Each jaw of a gripper is an upright steel plate, 106 mm wide and 12.7 mm thick, welded under a horizontal carriage plate. Squeezing a load pushes the jaw outward with 1.75 kN at the full 6 bar of air, 106 mm below the carriage plate. That bends the welded corner open on its inner side.

Stiffen the corner from outside, with two pieces a jaw, 40 mm to each side of the jaw's middle. There are two jaws, so 480 pieces a year.

Take the outer corner as datum. The carriage plate reaches 16.1 mm outward from it, and nothing should stick out further. The jaw plate reaches 161 mm down. M8 threads go right through it 30 mm from its middle, 84 and 128 mm down, so stay clear of those. The pieces are welded to both plates and painted with them.

The plate alone would take 186 N m at its root: 186,000 / 2,849 = 65 MPa, right at a weld in tension. A pair of ribs outside moves the bending axis away from that weld. The tension falls to about 27 MPa, and the corner becomes some three times stiffer.

Each rib is 16 mm wide, all that the carriage plate covers, and 6.35 mm thick. At 40 mm from the middle it clears the threaded holes by 2.8 mm. That is too little for a weld beside them, so on that side the weld stops 75 mm down. The rib runs 100 mm down, almost to the height of the squeeze, where little bending is left.

Over the last 30 mm it tapers to 5 mm. The stiffness fades out there, and the blunt tip can still be welded.

The rib's inner top corner is cut back 6 mm each way. Left square, it would sit on the weld along the plates' outer corner and hold the rib off both plates. The cut leaves 10 mm of the rib's top against the carriage plate, and adds only 1 MPa to the tension, which the 27 MPa includes.

S235 is strong enough and welds easily. The rib is a flat laser-cut shape with no holes, and it fits either side.

CAD program (build123d, mm):

```python
"""Rib for a gripper's jaw, drawn flat: the outer corner is the origin, x points outward and y up."""

from build123d import *

T6 = 6.35
RIB = (16, 100, 40)  # width, length, place from the jaw's middle
RIB_RELIEF = 6  # the inner top corner is cut back to clear the weld along the plates' outer corner


def anticlockwise(points):
    area = sum(a[0] * b[1] - b[0] * a[1] for a, b in zip(points, points[1:] + points[:1]))
    return points if area > 0 else points[::-1]


def outline(*points):
    """A flat outline through corners (x, y), or (x, y, radius) where one is rounded."""
    with BuildSketch() as sketch:
        Polygon(*anticlockwise([p[:2] for p in points]), align=None)
        for x, y, radius in (p for p in points if len(p) > 2):
            fillet(sketch.vertices().sort_by_distance((x, y, 0))[0], radius)
    return sketch.sketch


with BuildPart() as rib:
    extrude(outline((RIB_RELIEF, 0), (RIB[0], 0), (RIB[0], -RIB[1] + 30), (5, -RIB[1]), (0, -RIB[1]), (0, -RIB_RELIEF)), T6)

result = rib.part
```
